This body holds a photomultiplier and its circuit board, hanging from a beam over a moving plate.

Datum: the tube's axis at the body's front face; y rearward, z up.
- Tube in its shield: 27.4 mm across, 43 mm long, between two sponge rings (27 mm outside, 20 mm bore, 5.3 mm thick as fitted). A 5 mm cap closes the front. The tube's base, 20 mm across and 13 mm long, follows behind.
- Board: 40 x 74 mm, M3 holes 28 x 66 mm apart, with solder joints below. It is reached from above, under a flat lid.
- Front neighbour: M3 screws at x = ±20.5, z = 7.5; 3 mm dowels at z = -6.
- Beam on top, at z = 19, over a 1 mm shim (chosen from 0.5 to 1.5 at assembly): M4 screws at x = ±20, y = 11 and 31; 3 mm dowels at y = 21.
- The plate passes at z = -19.7. Free length 175 mm.
- Needed: 100 a year.

Tube and board lie one behind the other in a single block of milled 6061-T6, 50 x 153 x 35 mm, which can also screen them electrically. Black anodising keeps stray reflections down. It also insulates, so the board's four threads must be masked from it: there the screws join the block to the board's ground, without which it screens poorly. The underside at z = -17 clears the plate by 2.7 mm.

The bore is 27.5 mm wide and 5 + 5.3 + 43 + 5.3 = 58.6 mm deep. It ends at a 10.4 mm wall that backs the rear ring; a 20.5 mm hole takes the tube's base and lets its leads through to the board.

The board's bay is 42 x 76 mm and open at the top. Ledges 9 mm long at both ends carry the board at z = -9, and a pocket 5 mm deep between them frees its solder joints. The bay's end walls take the lid's screws.

The beam's threads stand at x = ±20, outside the bore, with more than 4 mm of metal between. Pressed dowels locate the beam and the front neighbour.

The part in build123d (millimetres):

```python
"""Housing. The photomultiplier lies in its bore, and the detector's board in the bay behind.

The origin lies on the tube's axis, 9 in front of the front face: y here is the brief's y + 9.
"""

from dataclasses import dataclass
from math import radians, tan
from build123d import *

UP = (0, 0, 1)
FORE = (0, -1, 0)
AFT = (0, 1, 0)
ABOVE, BELOW, CORNER = (Align.CENTER, Align.CENTER, Align.MIN), (Align.CENTER, Align.CENTER, Align.MAX), (Align.MIN,) * 3
HERE = Location()


@dataclass
class Fix:
    """A set of screws or dowels. Each place lies in the joint face, with z toward the head; grip is what the head clamps."""

    standard: str
    grip: float
    places: list

    def __post_init__(self):
        self.kind, size = self.standard.split()
        self.d, self.length = map(float, size.lstrip("M").split("x"))

    def on(self, *frames):
        return Fix(self.standard, self.grip, [frame * place for frame in frames for place in self.places])

    def within(self, frame):
        return self.on(frame.inverse())


def facing(way, points):
    return [Plane(tuple(point), z_dir=way).location for point in points]


def grid(xs, ys, zs):
    return [(x, y, z) for x in xs for y in ys for z in zs]


def about(middle, pitch, count=2):
    return [middle + pitch * (k - (count - 1) / 2) for k in range(count)]


PITCH = {2: 0.4, 2.5: 0.45, 3: 0.5, 4: 0.7, 5: 0.8, 6: 1}
PRESS = 0.02
LEAD_IN = 0.4
SHEET = 1.5
HEAD_Y = (-11, 9)
HOUSING_HALF, HOUSING_END, HOUSING_Z = 25, 162, (-17, 18)
PMT_LONG = 43
BORE_D = 27.5
BASE_HOLE = 20.5
CAP_T = 5
RING_FITTED = 5.3
BAY_Y, BAY_HALF, BAY_FLOOR, BAY_LEDGE = (78, 154), 21, -14, (9, -9)
DETECTOR_BOARD = Pos(0, sum(BAY_Y) / 2, BAY_LEDGE[1])
BOARD_T = 1.6
HEAD_FIX_PITCH, HEAD_FIX_Z = 41, 7.5  # three screws in a row: the outer two go into the housing, the middle one into the tube's cap
HEAD_FIX, CAP_FIX = (Fix("ISO4762 M3x25", HEAD_Y[1] - HEAD_Y[0], facing(FORE, grid(xs, [HEAD_Y[1]], [HEAD_FIX_Z]))) for xs in (about(0, HEAD_FIX_PITCH), [0]))
HEAD_PINS = Fix("ISO2338 3x8", 3.5, facing(FORE, grid(about(0, HEAD_FIX_PITCH), [HEAD_Y[1]], [-6])))
BAY_LID_FIX = Fix("ISO7380 M3x6", SHEET, facing(UP, grid(about(0, 36), (BAY_Y[0] - 5, BAY_Y[1] + 4), [HOUSING_Z[1]])))
DETECTOR_BOARD_FIX = Fix("ISO7380 M3x6", BOARD_T, facing(UP, grid(about(0, 28), about(0, 66), [0])))
SHIM_Y = 30
HOUSING_FIX = Fix("ISO4762 M4x20", 13, facing(UP, grid(about(0, 40), about(SHIM_Y, 20), [HOUSING_Z[1]])))
HOUSING_PINS = Fix("ISO2338 3x10", 5, facing(UP, grid(about(0, 40), [SHIM_Y], [HOUSING_Z[1]])))


def block(xs, ys, zs, mode=Mode.ADD):
    with Locations((xs[0], ys[0], zs[0])):
        Box(xs[1] - xs[0], ys[1] - ys[0], zs[1] - zs[0], align=CORNER, mode=mode)


def rod(d, z0, z1, places=(HERE,), mode=Mode.ADD):
    with Locations(*[place * Pos(0, 0, min(z0, z1)) for place in places]):
        Cylinder(d / 2, abs(z1 - z0), align=ABOVE, mode=mode)


def hole(d, z0, z1, places=(HERE,)):
    rod(d, z0, z1, places, Mode.SUBTRACT)


def drilled(d, depth, places):
    """A blind hole that ends in the drill's point."""
    point = d / 2 / tan(radians(70))
    hole(d, -depth, 0, places)
    with Locations(*[place * Pos(0, 0, -depth) for place in places]):
        Cone(0, d / 2, point, align=BELOW, mode=Mode.SUBTRACT)


def lead_in(d, places):
    with Locations(*places):
        Cone(d / 2, d / 2 + LEAD_IN, LEAD_IN, align=BELOW, mode=Mode.SUBTRACT)


def bored(d, depth, places):
    """A seat with a lead-in at its mouth."""
    hole(d, -depth, 0, places)
    lead_in(d, places)


def flipped(places):
    return [place * Rot(180, 0, 0) for place in places]


def tapped(fix, through=None):
    """The threads for a set of screws: through a thickness, or blind."""
    depth = fix.length - fix.grip + 2 * PITCH[fix.d]
    hole(fix.d, -(through or depth), 0, fix.places)
    if not through:
        drilled(fix.d - PITCH[fix.d], depth + 2 * PITCH[fix.d], fix.places)


def dowelled(pins, through=None):
    """Reamed holes in which dowels are pressed."""
    if through:
        hole(pins.d - PRESS, -through, 0, pins.places)
    else:
        drilled(pins.d - PRESS, pins.length - pins.grip + 1, pins.places)
    lead_in(pins.d - PRESS, pins.places)


def slab(size, r, z0, z1, at=(0, 0), mode=Mode.ADD):
    """A rectangle with round corners, from z0 to z1."""
    with BuildSketch(Plane.XY.offset(z0), mode=Mode.PRIVATE) as outline, Locations(at):
        RectangleRounded(*size, r)
    extrude(Plane.XY.offset(z0) * outline.sketch_local, z1 - z0, dir=UP, mode=mode)


def span(xs, ys):
    """Size and middle of the rectangle between two x and two y."""
    return dict(size=(xs[1] - xs[0], ys[1] - ys[0]), at=(sum(xs) / 2, sum(ys) / 2))


ALONG_TUBE = facing(AFT, [(0, 0, 0)])
TUBE_CAP = Plane((0, HEAD_Y[1], 0), z_dir=AFT).location

bay = span(about(0, 2 * BAY_HALF), BAY_Y)
with BuildPart() as housing:
    block(about(0, 2 * HOUSING_HALF), (HEAD_Y[1], HOUSING_END), HOUSING_Z)
    slab(r=5.5, z0=BAY_LEDGE[1], z1=HOUSING_Z[1], mode=Mode.SUBTRACT, **bay)
    slab((2 * BAY_HALF, bay["size"][1] - 2 * BAY_LEDGE[0]), 5.5, BAY_FLOOR, BAY_LEDGE[1], bay["at"], Mode.SUBTRACT)
    bored(BORE_D, CAP_T + PMT_LONG + 2 * RING_FITTED, flipped([TUBE_CAP]))
    hole(BASE_HOLE, HEAD_Y[1], BAY_Y[0], ALONG_TUBE)
    for fix in (HEAD_FIX, HOUSING_FIX, BAY_LID_FIX):
        tapped(fix)
    tapped(DETECTOR_BOARD_FIX.on(DETECTOR_BOARD), through=BAY_LEDGE[1] - HOUSING_Z[0])
    dowelled(HEAD_PINS)
    dowelled(HOUSING_PINS)

result = housing.part
```
